- Holds a levelling foot under each lower corner of a plasma cleaner's frame.
- Datum: the corner's two outer faces and the frame's underside.
- Two 25 x 25 x 1.5 tubes in S235 meet here, one along each outer face. The foot's axis is 15 from both faces, and the tube above it has an 11 hole there.
- Foot: M10 x 1.5 stem, screwed out by up to 9 in use. A thin lock nut, 16 across flats, tightens upward against this part.
- With the foot right in, 13 is free between the frame and the nut.
- A cabinet of 95 kg may rock on two feet: 95 x 9.81 / 2 = 466 N on each.
- Four to a machine and 200 machines a year make 800.

The tube's 1.5 wall is a single pitch of an M10 thread, so the foot needs its own block of steel. This is a 40 x 40 plate, 10 thick, laser cut from S235, tapped and welded under the corner.

- **Thickness:** 10 gives more than six turns of thread, which also steady the stem against side loads. It leaves 3 of the free 13.
- **Size:** with two edges flush with the frame's outer faces, the plate reaches 15 past the tubes' inner sides. It therefore lies under both tubes and can be welded to both.
- **Hole:** 15 from two edges and 25 from the others. Turned by quarter turns, one plate fits all four corners.
- **Nut seat:** the lock nut reaches about 9 from the axis, so it lies wholly on the plate.
- **Corners:** rounded by 2.

The part in FreeCAD (millimetres):

```python
"""Foot plate. The origin lies on the foot's axis, in the plate's lower face.
The frame's outer faces are at x = -15 and y = -15, and its underside is at z = 10."""

import FreeCAD as App
import Part
from FreeCAD import Vector

TUBE_R = 2
FOOT_PLATE, FOOT_PLATE_T, FOOT_INSET = 40, 10, 15
FOOT_THREAD = 10

plate = Part.makeBox(FOOT_PLATE, FOOT_PLATE, FOOT_PLATE_T, Vector(-FOOT_INSET, -FOOT_INSET, 0))
corners = [e for e in plate.Edges if e.BoundBox.ZLength > FOOT_PLATE_T / 2]
plate = plate.makeFillet(TUBE_R, corners)
plate = plate.cut(Part.makeCylinder(FOOT_THREAD / 2, FOOT_PLATE_T))

result = plate
Part.show(result)
```
